A spraying drone stands on four raked tube legs. Each needs a mount under the body's flat plate.

Datum: the point where the leg's axis meets the plate's underside; x in the direction in which the leg leans, z up.
- Leg: 20 mm outside, 37.4° from upright. It ends 12 mm down its axis and has a level cross hole for M4 at 32 mm.
- Plate: M4 threads above it at x = -18 and 8, y = ±18.5, reached from below.
- A hard landing bends the leg with 78 N m where it leaves the mount.
- Below the plate there is free space around the leg.
- Wet stubble, fertiliser and mud.
- 800 a year, one shape for all four corners.

The leg's compound lean is already turned into one tilt in the mount's own plane, so the mount can be symmetrical and serve every corner. I mill it from 6061-T6 from both sides, bore it tilted in soft jaws and anodise it.

A 6 mm flange, 46 x 46 mm, spreads the load on the plate and takes four M4 screws outside the boss. The boss is 28 mm wide and leaves 3.9 mm beside the bore.

The bore is 20.2 mm, for a thin epoxy film. It ends 12 mm down the axis, where the tube stops, and opens at 46 mm. Over those 34 mm the pressure grows toward both ends, so 78 N m becomes a couple of about 3.4 kN, 23 mm apart. A small cone at the mouth leads the tube in.

A 4.5 mm cross hole at 32 mm takes a through bolt, so the leg stays on if the bond lets go.

The part in CadQuery (millimetres):

```python
"""Leg mount."""

import math
import cadquery as cq


def sin(degrees):
    return math.sin(math.radians(degrees))


def cos(degrees):
    return math.cos(math.radians(degrees))


CLEAR = {3: 3.4, 4: 4.5, 5: 5.5}  # clearance holes, ISO 273
SIDES = (1, -1)
LEAN = 23.5
RAKE = 30
LEG_TILT = math.degrees(math.acos(cos(LEAN) * cos(RAKE)))
LEG_TOP, LEG_BOLT, MOUNT_MOUTH, MOUNT_BORE, MOUNT_LEAD = 12, 32, 46, 20.2, 0.6  # down the leg from the plate
MOUNT_BACK, MOUNT_FRONT, MOUNT_W, MOUNT_FLANGE, MOUNT_BOSS, MOUNT_LIP = -24, 22, 46, 6, 28, 14
MOUNT_HOLES = [(x, y) for x in (-18, 8) for y in (-18.5, 18.5)]
DOWN_LEG = cq.Vector(sin(LEG_TILT), 0, -cos(LEG_TILT))


def mount_side():
    mouth, across = DOWN_LEG * MOUNT_MOUTH, cq.Vector(cos(LEG_TILT), 0, sin(LEG_TILT)) * MOUNT_LIP
    return [
        (MOUNT_BACK, 0),
        (MOUNT_BACK, -MOUNT_FLANGE),
        *[(p.x, p.z) for p in (mouth - across, mouth + across)],
        (MOUNT_FRONT, 0),
    ]


beside_boss = (
    cq.Workplane("XY", origin=(0, 0, -MOUNT_FLANGE))
    .pushPoints([(0, s * (MOUNT_BOSS + MOUNT_W) / 2) for s in SIDES])
    .rect(4 * MOUNT_W, MOUNT_W)
    .extrude(-2 * MOUNT_W)
)
bore = (
    cq.Workplane(cq.Plane(origin=DOWN_LEG * LEG_TOP, xDir=(0, 1, 0), normal=DOWN_LEG))
    .circle(MOUNT_BORE / 2)
    .extrude(MOUNT_MOUTH)
)
lead = cq.Workplane(
    obj=cq.Solid.makeCone(
        MOUNT_BORE / 2, MOUNT_BORE / 2 + 1, 1, pnt=DOWN_LEG * (MOUNT_MOUTH - MOUNT_LEAD), dir=DOWN_LEG
    )
)
leg_bolt = (
    cq.Workplane("XZ", origin=(DOWN_LEG * LEG_BOLT).toTuple())
    .circle(CLEAR[4] / 2)
    .extrude(MOUNT_W, both=True)
)

mount = (
    cq.Workplane("XZ")
    .polyline(mount_side())
    .close()
    .extrude(MOUNT_W / 2, both=True)
    .cut(beside_boss)
    .cut(bore)
    .cut(lead)
    .cut(leg_bolt)
    .faces(">Z")
    .workplane(origin=(0, 0, 0))
    .pushPoints(MOUNT_HOLES)
    .hole(CLEAR[4])
)

result = mount
```
